Bait hangs from a drone on a loop of line, and the loop hangs on a steel pin. Design the block that guides this pin and takes the line's pull, so the servo behind it only has to slide the pin. Yearly number: 2,500.

Datum, in mm: x = 0 is where the line hangs, y = 0 the front face of the bracket that carries the block, z = 0 the drone's belly. The pin is 3 in diameter and lies along x at y = -10, z = -46. Shut, its tip is at x = -7; open, at x = 5. Its 6 mm head comes no nearer than x = 19. The bracket offers two M3 x 10 screws from behind, at (-3, -32) and (10, -32), through 2 mm of metal. It ends at z = -38 behind the line. A camera bowl's rim is at y = -15.

The line pulls down with 12 N. Sand and salt water get in, and nobody will grease it.

A steel pin must slide here wet, gritty and dry of grease, so the block is acetal: it is slippery, takes up little water and cannot corrode. It is a plain prism, 23 x 25 x 14 mm, which I mill in two set-ups instead of paying for a mould.

A slot 6 mm wide opens at the bottom, and the pin closes it. The loop has 5.5 mm of room above the pin, and falls straight out when the pin is drawn.

The cheeks are unequal. The far one is 5 mm thick, and the shut pin enters it by 4 mm, so the line is held on both sides. The near one is 12 mm thick and still guides 10 mm of the pin when it is open, with the tip 2 mm clear of the slot.

The pin's bore is 3.1 mm, drilled and reamed through both cheeks together in a jig so that they line up. The 0.1 mm of play lets fine grit pass. The two screws need no nuts: their M3 threads are in the block itself.

CAD program (CadQuery, mm):

```python
"""Release guide."""

import cadquery as cq

FRAME_Y = 94
PIN_Y = 84
PIN_Z = -46
GUIDE_X, GUIDE_Z, GUIDE_W, GUIDE_SLOT, GUIDE_SLOT_Z, GUIDE_CORNER, GUIDE_BORE = (-8, 15), (-52, -27), 14, 6, -42, 3, 3.1
GUIDE_SCREWS = [(-3, -32), (10, -32)]

(x0, x1), (z0, z1) = GUIDE_X, GUIDE_Z
slot = (
    cq.Workplane("XZ", origin=(0, 0, z0))
    .slot2D(2 * (GUIDE_SLOT_Z - z0) + GUIDE_SLOT, GUIDE_SLOT, 90)
    .extrude(GUIDE_W)
)
screws = cq.Workplane("XZ").pushPoints(GUIDE_SCREWS).circle(1.5).extrude(GUIDE_W)
pin = (
    cq.Workplane("YZ", origin=(x0, PIN_Y - FRAME_Y, PIN_Z))
    .circle(GUIDE_BORE / 2)
    .extrude(x1 - x0)
)
guide = (
    cq.Workplane("XZ")
    .moveTo((x0 + x1) / 2, (z0 + z1) / 2)
    .rect(x1 - x0, z1 - z0)
    .extrude(GUIDE_W)
    .edges("|Y")
    .fillet(GUIDE_CORNER)
    .cut(slot)
    .cut(screws)
    .cut(pin)
)

result = guide
```
